- One horizontal side of a closed frame that keeps a vacuum chamber's thin walls from bending in. Two frames an oven, each with one above and one below: 8,000 a year.
- Datum: middle of the wall's outer face, on the frame's centreline.
- Chamber: stainless 304, 2.5 mm thick, 305 wide and 275 high outside, corners R22.5. The frames stand 150 apart.
- The frame's upright sides join it at both corners.
- Heater tubes cross over the rear frame, their undersides 25 from the wall. Heater clamps begin 30 either side of the centreline.
- Insulation lies on its outside, held by pins welded on at x ±135.
- Load: 0.101 MPa over a 150 mm strip, 15.2 N/mm.
- Up to about 350 °C, where the wall's proof stress is 104 MPa. Air shut inside the frame must be able to escape.

Two limits set the section, a channel 40 x 20 x 2 mm standing on its legs. With 40 mm over the legs, 110 mm of wall stays free between frames: 0.101 x 110² / (2 x 2.5²) = 98 MPa. A 30 mm channel would leave 120 mm and 116 MPa, too much for hot steel. The 20 mm height passes 5 mm under the heater tubes.

With the wall below it, the section modulus is about 1,700 mm³. A bar on its own would see 15.2 x 305² / 8 / 1,700 = 104 MPa, the whole proof stress. In a closed frame the corners take 107 of those 177 N m, which leaves 70,000 / 1,700 = 41 MPa at mid-length.

The corners see more, some 107,000 / 1,700 = 63 MPa, so they must be sound. The legs follow the wall's radius to a 45° mitre, and the web runs on to meet the next one. Small gaps at the bends let hot air out.

It is laser cut from 304, like the wall, with two bends.

CAD program (CadQuery, mm):

```python
"""Long stiffener."""

import math

import cadquery as cq

ROOM_W = 300
ROOM_R = 20
WALL = 2.5
OUT_X = ROOM_W / 2 + WALL
RIB_W, RIB_H, RIB_T = 40, 20, 2  # stiffener channels


def stiffener(length):
    """A channel along x that stands on its legs on z = 0"""
    inside = (
        cq.Workplane("XY")
        .box(length, RIB_W - 2 * RIB_T, RIB_H - RIB_T, centered=(True, True, False))
        .edges("|X and >Z")
        .fillet(RIB_T)
    )
    return (
        cq.Workplane("XY")
        .box(length, RIB_W, RIB_H, centered=(True, True, False))
        .edges("|X and >Z")
        .fillet(2 * RIB_T)
        .cut(inside)
    )


half_wall = OUT_X

radius, fold = ROOM_R + WALL, RIB_H - 2 * RIB_T
rib = stiffener(2 * (half_wall + fold)).union(
    cq.Workplane("XY", origin=(0, 0, RIB_H - RIB_T)).box(
        2 * (half_wall + RIB_H - RIB_T), RIB_W - 4 * RIB_T, RIB_T, centered=(True, True, False)
    )
)

# The legs reach down into the rounded corners of the wall
mid, end = math.radians(67.5), math.radians(45)
for s in (-1, 1):
    for y in (RIB_W / 2, RIB_T - RIB_W / 2):
        corner = (
            cq.Workplane("XZ", origin=(0, y, 0))
            .moveTo(s * (half_wall - radius), 0)
            .threePointArc(
                (s * (half_wall - radius + radius * math.cos(mid)), radius * math.sin(mid) - radius),
                (s * (half_wall - radius + radius * math.cos(end)), radius * math.sin(end) - radius),
            )
            .lineTo(s * half_wall, 0)
            .close()
            .extrude(RIB_T)
        )
        rib = rib.union(corner)

# The ends of the legs are cut at 45 degrees
for s in (-1, 1):
    rib = rib.cut(
        cq.Workplane("XZ")
        .polyline([(s * half_wall, 0), (s * (half_wall + fold), 0), (s * (half_wall + fold), fold)])
        .close()
        .extrude(RIB_W, both=True)
    )

result = rib
```
